The steriliser's instruments need a housing on the deck, at the user's left. Datum: its centre on the deck; y to the rear.

In the top, through a 0.8 mm overlay of 111 × 412 mm, on which gauge and button seat:
- gauge, 53 mm body, 55 mm deep, at y = 157
- touch screen, 66 × 122 mm, at y = −3
- button, 19 mm, 37 mm deep, at y = −139.

A 20 mm data socket faces the user, 23 mm above the deck.

Two bars on the deck, at y = −103 and 97, hold the housing from inside; they are glued to its walls and screwed to the deck from below. They are 119.8 mm long and 15 high, and their ends lean inward 5°. A 2 mm foam strip under the edge is squeezed to 1.4 mm.

The housing covers three openings in the deck, 90 mm wide, for the leads and the gauge's steam line: from y = −200 to −115, −91 to 85 and 109 to 202.

Room: cabinet edges at x = −63 and y = −218, a funnel from y = 217, the lid's cover from x = 110.

Expect splashes and wiping. Live 24 V parts are inside, so it must not feed a fire. 600 a year.

At 600 a year an injection tool for a cover 428 mm long won't pay, so I vacuum-form it. ABS V0 forms well and puts itself out. The wall is drawn 3 mm all over. Over a male tool, which sets the inside for the bars, a 3 mm sheet keeps about that on the top, but the sides stretch and come out thinner than drawn. They carry only the instruments and a finger's push. But a V0 rating holds only down to the thickness it was tested at, so the sheet's grade must have it at the thinnest wall, to be measured on the first cover formed.

Forming asks for draft and round edges: the walls lean 5°, which also matches the bars' ends, and the outer edges have 4.5 mm radius. That radius would leave only 109 mm of flat top for a 111 mm overlay. I therefore face 0.4 mm off the top, which widens the flat to about 112 mm and leaves 2.6 mm of thickness.

The footprint is 126 × 428 mm, which clears the funnel. The top is 50 mm up at the middle and slopes 1.6° down to the front. At the gauge it is 54 mm up, so with the overlay the 55 mm gauge just stays above the deck.

The openings are cut after forming, 0.5 to 0.6 mm larger than the instruments. The lower edge ends 1.4 mm above the deck, on the squeezed foam.

The model, in build123d:

```python
"""Console."""

from math import cos, radians, tan
from build123d import *

CONSOLE_SIZE = (126, 428)
CONSOLE_H = 50
CONSOLE_SLOPE, CONSOLE_DRAFT, CONSOLE_T = 1.6, 5, 3
SKIM, CONSOLE_GAP = 0.4, 1.4  # the top is faced flat for the fascia; the rim stands on 2 mm foam
GAUGE_Y, GAUGE_D, SCREEN_Y, SCREEN, BUTTON_Y, BUTTON_D = 157, 53, -3, (66, 122), -139, 19
PORT_Z, PORT_D = 23, 20
CONSOLE_TOP = Pos(0, 0, CONSOLE_H) * Rot(CONSOLE_SLOPE, 0, 0)
CONSOLE_NOSE = Pos(0, PORT_Z * tan(radians(CONSOLE_DRAFT)) - CONSOLE_SIZE[1] / 2, PORT_Z) * Rot(90 - CONSOLE_DRAFT, 0, 0)


def console_form(inset, low=CONSOLE_GAP):
    lean = inset / cos(radians(CONSOLE_DRAFT)) + low * tan(radians(CONSOLE_DRAFT))
    with BuildPart() as form:
        with BuildSketch(Plane.XY.offset(low)):
            Rectangle(CONSOLE_SIZE[0] - 2 * lean, CONSOLE_SIZE[1] - 2 * lean)
        extrude(amount=2 * CONSOLE_H, taper=CONSOLE_DRAFT)
        split(bisect_by=Plane(CONSOLE_TOP).offset(SKIM - inset), keep=Keep.BOTTOM)
        fillet(form.edges().filter_by(lambda e: e.center().Z > low + 1), 4.5 - inset)
    return form.part


def instrument_holes():
    with BuildSketch() as holes:
        with Locations((0, GAUGE_Y)):
            Circle(GAUGE_D / 2 + 0.3)
        with Locations((0, SCREEN_Y)):
            RectangleRounded(SCREEN[0] + 0.6, SCREEN[1] + 0.6, 3.3)
        with Locations((0, BUTTON_Y)):
            Circle(BUTTON_D / 2 + 0.25)
    return holes.sketch


with BuildPart() as console:
    add(console_form(0))
    add(console_form(CONSOLE_T), mode=Mode.SUBTRACT)
    split(bisect_by=Plane(CONSOLE_TOP), keep=Keep.BOTTOM)
    extrude(CONSOLE_TOP * Pos(0, 0, 2) * instrument_holes(), -CONSOLE_T - 4, mode=Mode.SUBTRACT)
    with Locations(CONSOLE_NOSE):
        Cylinder(PORT_D / 2 + 0.25, 10, mode=Mode.SUBTRACT)

result = console.part
```
